- Job: bridges the open seam between two robot arm pieces, under a rubber band that keeps dust and splashes out.
- Datum: the lower piece's rim is z = 0. The upper piece begins at z = 6.
- A round plate, 88.9 mm across, stands up from the rim to z = 1.5. Above it the seam is open inward.
- The outside of the seam is 94 mm across. The rubber band needs about 1.3 mm of that on each side, and grips with a bore moulded at 90.7 mm.
- At two of the three seams the upper piece turns, ±175° at up to 175°/s, and may touch this part. There is no lubrication.
- It must go on after both pieces are joined, and come off to reach the screws inside.
- 1,800 a year.

The part has to slide dry and be fitted from the side. Acetal does both: it runs on metal without grease, and springs back after bending.

The ring has a bore of 89 mm, so the standing plate centres it, and is 1.2 mm thick. That makes it 91.4 mm outside, which stretches the band's 90.7 mm bore and leaves 1.3 mm a side for the rubber.

A 1 mm split lets it open round the joined pieces. Even bent out straight, its surface strains by only 1.2 / 90.2 = 1.3 %. The band then pulls it closed.

It is 5.6 mm high in a 6 mm seam. The 0.4 mm of play keeps the turning piece from jamming it. The section is a plain rectangle, quick to mould.

The model, in build123d:

```python
"""Large seam ring."""

from build123d import *

SPEED = 180
RATIO = 120
EFFICIENCY = 0.7  # of a warm gear at its rated load
RING_SPIGOT = 2.5
PLATE_SPIGOT = 3
RECESS = 5  # of a port
HUB_FLANGE = (3, 2.5)  # wide, thick: the circular spline's screws pass outside it
CUP_PILOT = 1.5
WEB_RELIEF = 0.5
SEAL_W = 3
CORD = 1  # of the O-rings in turned and moulded glands
FACE_CORD = 1.5  # of the O-rings in milled grooves
PILOT_STEP = 0.25  # the rear plate's seat is so much wider a side than the stator, and stays clear of its glue
WINDING_GAP = 1  # machined round the motor's end turns
FRONT_BEARING = (17, 26, 5)  # 6803


class Module:
    """The sizes of one module, with the heights that follow from stacking its parts and the ratings that follow from motor and gear."""

    def __init__(self, **given):
        vars(self).update(given)
        self.mate = self.end - self.seam  # the rim of the port that the output couples to
        self.face = self.mate - RECESS
        self.gap_top = self.seam - self.ring_t
        self.cross_z = self.end + RING_SPIGOT
        self.cross_top = self.cross_z + self.cross_w
        self.hub_z = self.cross_z + PLATE_SPIGOT
        self.hub_top = self.cross_top + HUB_FLANGE[1]
        self.cup_z = self.hub_top - CUP_PILOT
        self.spline_z = self.cup_z + self.cup_depth
        self.web = self.spline_z + self.spline_w
        self.seal_z = self.web + WEB_RELIEF
        self.front_z = self.seal_z + SEAL_W + 1
        self.front_top = self.front_z + FRONT_BEARING[2]
        self.cam_top = self.web - 0.3
        self.track_top = self.front_z - 0.5
        self.relief_z = self.stack_z - self.winding - WINDING_GAP
        self.relief_r = self.stator_d / 2 - self.stator_rim + WINDING_GAP
        self.rotor_z = self.stack_z - 2
        self.rotor_top = self.stack_z + self.stack + 2
        self.pilot_r = self.stator_d / 2 + PILOT_STEP
        self.neck_r = self.output_seal[0] / 2
        self.housing_ring = (self.cross_od - 2 * CORD, CORD)
        self.outer_hub_ring = (self.cross_bore - 2.5 * CORD, CORD)
        self.rated = min(self.gear_average, round(self.motor_torque * RATIO * EFFICIENCY))
        self.peak = min(self.gear_peak, round(self.motor_peak * RATIO * EFFICIENCY))
        self.speed = min(SPEED, round(6 * self.motor_rpm / RATIO))


LARGE = Module(
    name="Large", barrel_r=48, seam_r=47, end=-52, seam=11, ring_t=5, port=58, rim_z=41, slant=15, arch=22,
    cap_screw_r=41, cap_angles=(45, 135, 225, 315), cap_facets=(), flare_r=42.5, flare_z=10, flare_top=25,
    inner_r=45, floor=-2, plate_r=44.5, bolt_r=38.5, bolt=(4, 14), washer=(8, 0.8), keyhole=9, link_bore_r=26,
    hub_screw_r=20.5, hub_screw=(4, 20), ring_screw_r=43, ring_screw=(3, 8),
    output_seal=(55, 63, 5), inner_hub_ring=(32, CORD), port_ring=(63, FACE_CORD),
    cross_bore=50, cross_od=80, cross_w=13, cross_pitch=64.3, roller=4.9,  # crossed roller bearing
    gear=20, spline_od=70, spline_w=7.5, spline_pcd=62, spline_screw=(3, 14), teeth_d=50.8,
    cup_depth=21.5, boss_d=32, boss_bore=16, boss_pcd=24, boss_screws=8, gear_average=64, gear_peak=113,
    stator_d=70, stack=10, stack_z=11, winding=5, gap_d=51, rotor_bore=40, stator_rim=2, phase_d=1.8,
    motor_torque=0.75, motor_peak=2.1, motor_rpm=3500, pilot_z=27.5, clutch_sheet=0.45, clutch_free=6.2, clutch_force=80,
)
SEAM_RING_T = 1.2
SEAM_SPLIT = 1
SEAM_PLAY = 0.4
OUTWARD = (Align.MIN, Align.CENTER)
j = LARGE

with BuildPart() as ring:
    with BuildSketch():
        Circle(j.plate_r + SEAM_RING_T)
        Circle(j.plate_r, mode=Mode.SUBTRACT)
        Rectangle(j.seam_r, SEAM_SPLIT, align=OUTWARD, mode=Mode.SUBTRACT)
    extrude(amount=j.gap_top - SEAM_PLAY)

result = ring.part
```
